A gas spring helps a robot's shoulder by pulling on a pin that stands out from the lower arm. The pin is held at one end only.

- The arm's hub has a 56 mm bore, 57 mm deep from its face. Three M10 threads on a 30 mm circle lie in its floor.
- The spring's eye has a 60 mm bore and an outside diameter of 92 mm. It is 40 mm wide, and its middle is 21 mm from the hub's face.
- The pull is 37 kN, always across the pin. Its direction swings as the arm moves through 136°, over millions of cycles.
- The eye must not wander off, and the pin must not work loose or turn.
- Beyond the eye, 30 mm is free.
- The pin is fitted from outside, once the spring is in place and unloaded. 1,000 a year.

The load changes direction with every stroke, so a loose fit would hammer itself wider. The shank is therefore made 0.07 mm over the 56 mm bore and pressed in for 56 mm. Three M10 screws through its length keep it from creeping out.

The journal is 59.97 mm across and 41.5 mm long, enough for the eye and a little side play. A 90 mm head holds the eye on. The screws' heads sink 11 mm into the pin's end, so nothing stands out.

At the hub's face, 37 kN on a 21 mm lever bends the pin with 777 N m. With the three screw holes taken off, the shank's section modulus is about 16,000 mm³, so the stress is 48 MPa. Even if the edge of the press fit triples that, tempered 42CrMo4 has reserve, and it gives the eye a hard surface to run on.

The pin is turned in one piece, with no welded head.

CAD program (CadQuery, mm):

```python
"""Crank pin."""

import cadquery as cq

CLEARANCE = 11
HEAD = 16
LEAD_IN = 0.5
CRANK_SEAT = 56
CRANK_DEEP = 56
CRANK_JOURNAL = 60

seat_r = (CRANK_SEAT + 0.07) / 2
journal_r = (CRANK_JOURNAL - 0.03) / 2
flange_r = 90 / 2
shoulder, end = 41.5, 52

# Corners (r, z), with a lead-in on each sharp edge
profile = [
    (0, -CRANK_DEEP),
    (seat_r - LEAD_IN, -CRANK_DEEP),
    (seat_r, -CRANK_DEEP + LEAD_IN),
    (seat_r, 0),
    (journal_r - LEAD_IN, 0),
    (journal_r, LEAD_IN),
    (journal_r, shoulder),
    (flange_r - LEAD_IN, shoulder),
    (flange_r, shoulder + LEAD_IN),
    (flange_r, end - LEAD_IN),
    (flange_r - LEAD_IN, end),
    (0, end),
]

piece = cq.Workplane("XZ").polyline(profile).close().revolve(360, (0, 0), (0, 1))

# Three socket screws, with their heads sunk in the flange
result = (
    piece.faces(">Z")
    .workplane(origin=(0, 0, end))
    .polarArray(30 / 2, 0, 360, 3)
    .cboreHole(CLEARANCE, HEAD + 2, 11)
)
```
